Design a holder that guides the fume hose of a soldering robot, so that its weight and pull don't hang on the nozzle.

All positions are measured back from the front edge of the fume post and up from the base plate.
- Post: its left side is a flat flange of steel, 12 mm deep and 2 mm thick, that ends 128 mm up. It has two 3.4 mm holes, 7.5 mm back, at 108 and 122 mm.
- Hose: corrugated, 25 mm across, with an end cuff of 26.4 mm that must pass through. It runs from left to right, centred 36 mm back and 137 mm up.
- Pull on the hose: up to 30 N, to the left or right.
- Warm flux smoke nearby.
- One per machine, 400 a year.

Hose and flange cross at right angles, so a flat plate against the flange can be both bracket and ring. It is laser cut from 1.5 mm stainless 304, which needs no paint near flux, and tumbled so that the edges don't cut the hose.

The hole is 26.5 mm. The cuff just passes, and the hose itself has 1.5 mm of play. Round it the ring is 38 mm across, which leaves 5.75 mm of metal. Straight edges run from the ring to a broad tail on the flange, with two 3.4 mm holes over those of the post.

The ring alone bears the hose's weight but doesn't hold it lengthwise: with 1.5 mm of play, a pull to the left or right would slide the hose through and land on the nozzle, up to the full 30 N. So two 3.6 mm cable ties go on the parts list with the ring. One is drawn tight into a groove of the hose on each side of the plate, with its head towards the post. The head stands some 3 mm proud of the hose, more than the play, and can't pass the hole. The ties therefore go on last, when the cuff is through the ring and sits in the nozzle.

A pull to the right then bends the plate where it leaves the flange, 24 mm from the hose's centre. The tail is about 36 mm high there, so 30 × 24 = 720 N·mm gives some 53 MPa. A tail no wider than the flange's 12 mm would see three times that.

A pull to the left is worse, for the plate lies on the flange's left face and hangs on its screws, 28.5 mm from the hose's centre. The tail is 31.3 mm high there, less two holes of 3.4 mm, so 30 × 28.5 = 855 N·mm on 24.5 mm gives some 93 MPa. Stainless 304 yields at about 210 MPa, so the plate holds.

The part in CadQuery (millimetres):

```python
"""Hose ring. Its origin is the middle of the ring."""

import math
import cadquery as cq

CLEAR = {2: 2.4, 2.5: 2.9, 3: 3.4, 4: 4.5, 5: 5.5}
BRACKET_T = 1.5
POST_T = 2
POST_H = 128
RING_SCREWS = [(7.5, 108), (7.5, 122)]
RING, RING_D, RING_BORE, RING_HEEL = (36, 137), 38, 26.5, (30, 102)


def tangent(y, z, side):
    a = math.atan2(z, y) + side * math.acos(RING_D / 2 / math.hypot(y, z))
    return RING_D / 2 * math.cos(a), RING_D / 2 * math.sin(a)


brow, heel = (POST_T - RING[0], POST_H - 1 - RING[1]), (RING_HEEL[0] - RING[0], RING_HEEL[1] - RING[1])

result = (
    cq.Workplane("YZ")
    .moveTo(*tangent(*brow, -1))
    .lineTo(*brow)
    .lineTo(brow[0], heel[1])
    .lineTo(*heel)
    .lineTo(*tangent(*heel, 1))
    .threePointArc((0, RING_D / 2), tangent(*brow, -1))
    .close()
    .extrude(-BRACKET_T)
    .pushPoints([(0, 0)])
    .hole(RING_BORE)  # the cuff passes; a cable tie on each side of the plate holds the hose
    .pushPoints([(y - RING[0], z - RING[1]) for y, z in RING_SCREWS])
    .hole(CLEAR[3])
)
```
